Behind each filter of our air shower is a pressure box, whose back is the booth's outer skin: flat sheet, 1.2 mm thick. The fan puts 600 Pa on it at every passage, 1.2 million times in ten years. Something has to keep the skin from bulging and drumming.

Take the middle of the skin as datum. The box is free for 340 mm to each side, and 1087.6 mm high between two decks that can take load. Parts on the filter's seat come within 67 mm of the skin. The fan blows in through the lower deck, close to the skin, between 62.7 and 222.7 mm to one side of the middle; keep that clear.

Each booth has two such boxes, which makes 600 pieces a year. The air there has passed only a coarse filter.

A single upright in the middle halves the skin's free width, and leaves the fan's outlet open: with its brims it reaches 43 mm to each side, and the outlet starts at 62.7.

It carries half of the skin's load: 600 Pa x 0.34 m x 1.088 m = 222 N. Held at both decks, it bends with 222 x 1.088 / 8 = 30 N m.

I fold a hat section, 50 wide and 30 high, from 0.91 mm stainless 304. Its second moment is about 20,000 mm⁴, so it sees some 25 MPa and bows about 1 mm, without counting the skin's help. That is a low stress for 1.2 million starts.

Two brims of 18 mm give flat laps for spot welds on the skin. The length is the full 1087.6 mm, so both ends meet a deck and hand their load to it. At 30 high it stays well inside the 67 mm. Laser cutting and four bends need no dedicated tool.

CAD program (OpenSCAD, mm):

```openscad
// Skin stiffener. Stands from deck to deck, and holds the outer skin flat against the fan's pressure.

$fn = 96;

THIN = 0.91;
SKIN = 1.21;
BRIM = 18;
RAIL = 50;
LOW_SEAM = 581;
HIGH_SEAM = 1621;
FAN_DECK_Z = LOW_SEAM - RAIL / 2;  // undersides
TOP_DECK_Z = HIGH_SEAM + RAIL / 2 - SKIN;
PLENUM_H = TOP_DECK_Z - FAN_DECK_Z - SKIN;
SKIN_STIFFENER_W = 50;
SKIN_STIFFENER_H = 30;

function unit(v) = v / norm(v);

// The unit normal to the left of the way from a to b.
function left(a, b) = unit([a.y - b.y, b.x - a.x]);

// One face of a bent sheet, at a distance to the left of the points. Bends have an inner radius of t.
function sheet_face(points, t, face) =
    let (last = len(points) - 1)
    [
        points[0] + left(points[0], points[1]) * face,
        for (k = [1 : last - 1])
            let (
                before = left(points[k - 1], points[k]),
                after = left(points[k], points[k + 1]),
                turn = atan2(cross(before, after), before * after),
                reach = turn > 0 ? 2 * t : -t,
                middle = unit(before + after),
                centre = points[k] + middle * (reach / (middle * before)),
                start = atan2(before.y, before.x),
                steps = max(1, round($fn * abs(turn) / 360))
            )
            for (i = [0 : steps])
                let (a = start + turn * i / steps)
                centre + (face - reach) * [cos(a), sin(a)],
        points[last] + left(points[last - 1], points[last]) * face
    ];

// The section of a bent sheet. The points are the sharp corners of one face, and the metal lies to their left.
module sheet_section(points, t) {
    near = sheet_face(points, t, 0);
    far = sheet_face(points, t, t);
    polygon(concat(near, [for (i = [len(far) - 1 : -1 : 0]) far[i]]));
}

// A length of bent sheet along x, half of it to each side of the origin.
module fold(points, t, length) {
    rotate([90, 0, 90])
        linear_extrude(height = length, center = true)
            sheet_section(points, t);
}

// The corners of a hat section that stands on its brims.
function hat(width, height, t) =
    let (half = width / 2 - t)
    [
        [-width / 2 - BRIM, 0], [-half, 0], [-half, height - t],
        [half, height - t], [half, 0], [width / 2 + BRIM, 0]
    ];

fold(hat(SKIN_STIFFENER_W, SKIN_STIFFENER_H, THIN), THIN, PLENUM_H);
```
